Behind a chuck at up to 350 °C, this water-cooled part keeps the chuck's foot and its rubber seal cool, and gives the heater's wiring a cool place to end. It lies in air against the foot's back, held by eight M4 screws on a 190 mm circle, in a pocket 204 mm wide and 11 mm deep. From the axis, two 9.525 mm water tubes arrive from behind at x -11.0, y ±9.2 mm, and tubes of 6.35 mm must pass through at (0, 0), (4.4, 13.6) and (12.6, ±6.7), with a 4 mm cord at (5.1, -13.4) and a 3.2 mm sensor sheath at (10.0, 2.8). The front takes four M4 fixings and an M3 clip screw; water is 2 l/min at 4 bar, and 60 are needed a year.

Heat arrives at the rim and from the disc in front, and must reach the water with little rise, so I make it of OFHC copper, turned and milled. It is 202 mm across and 10 mm thick, leaving 1 mm in the pocket.

The water runs in a channel 8 mm wide and 3.5 mm deep, out from one tube, round at 70 mm radius and back to the other. At 2 l/min it flows at 1.2 m/s. A 160 mm recess, 4 mm deep, takes a brazed cover that closes the channel.

One 52 mm window, set 21 mm off the axis, passes all the other lines and leaves about 3 mm of land to the channel's ends. Its front edge is chamfered, since the cord bends over it.

The four M4 holes and the M3 hole lie inside the channel's circle and clear of its legs. The rim's screws are countersunk from behind, so nothing stands out into the pocket.

The part in CadQuery (millimetres):

```python
"""Cooling ring. Keeps the backplane's flange and its O-ring cool; the other lines pass through its window."""

from math import cos, radians, sin, sqrt
import cadquery as cq

EDGE = 0.5
M4_CLEAR = 4.5
RING_D = 202
RING_T = 10
RING_CIRCLE = 190
RING_SCREWS = 8
COUNTERSINK_D = 9
RING_COVER_D = 160
RING_COVER_T = 4
WATER_R = 70
WATER_W = 8
WATER_DEPTH = 3.5
WINDOW_D = 52
WINDOW_AT = (21, 0)
BUNDLE_R = 14.3
WATER_ANGLE = 140
POWER_ANGLE = -69
CLIP_R = 36
CLIP_REACH = 9
RING_POSTS = [(50, -137), (55, -8), (46, -40), (59, 70)]


def polar(r, angle):
    return r * cos(radians(angle)), r * sin(radians(angle))


WATER_AT = polar(BUNDLE_R, WATER_ANGLE)
POST_AT = [polar(*post) for post in RING_POSTS]
CLIP_AT = cq.Vector(*polar(CLIP_R, POWER_ANGLE)) + cq.Vector(*polar(CLIP_REACH, POWER_ANGLE - 90))


def channel(port, radius, width, depth):
    """From one port out to a circle, round it, and back to the other port, mirrored in the x axis."""
    x, y = port
    w = width / 2
    outer, inner = radius + w, radius - w
    far = -sqrt(radius**2 - y**2)
    turn_x, turn_y = far * outer / radius, y * outer / radius
    near = -sqrt(inner**2 - (y + w) ** 2)
    return (
        cq.Workplane("XY", origin=(0, 0, RING_COVER_T))
        .moveTo(x, y - w)
        .lineTo(far, y - w)
        .tangentArcPoint((turn_x, turn_y), relative=False)
        .threePointArc((outer, 0), (turn_x, -turn_y))
        .tangentArcPoint((far, -y + w), relative=False)
        .lineTo(x, -y + w)
        .threePointArc((x + w, -y), (x, -y - w))
        .lineTo(near, -y - w)
        .threePointArc((inner, 0), (near, y + w))
        .lineTo(x, y + w)
        .threePointArc((x + w, y), (x, y - w))
        .close()
        .extrude(depth)
    )


cover = cq.Workplane("XY").circle(RING_COVER_D / 2).extrude(RING_COVER_T)

ring = (
    cq.Workplane("XY")
    .circle(RING_D / 2)
    .extrude(RING_T)
    .cut(cover)
    .cut(channel(WATER_AT, WATER_R, WATER_W, WATER_DEPTH))
    .pushPoints([WINDOW_AT])
    .circle(WINDOW_D / 2)
    .cutBlind(RING_T)
)
ring = ring.faces(">Z").edges(cq.selectors.RadiusNthSelector(0)).chamfer(EDGE)
ring = ring.pushPoints(POST_AT).circle(4 / 2).cutBlind(RING_T)
ring = ring.pushPoints([(CLIP_AT.x, CLIP_AT.y)]).circle(3 / 2).cutBlind(RING_T)
ring = (
    ring.faces("<Z")
    .workplane(origin=(0, 0, 0))
    .polarArray(RING_CIRCLE / 2, 0, 360, RING_SCREWS)
    .cskHole(M4_CLEAR, COUNTERSINK_D, 90)
)

result = ring
```
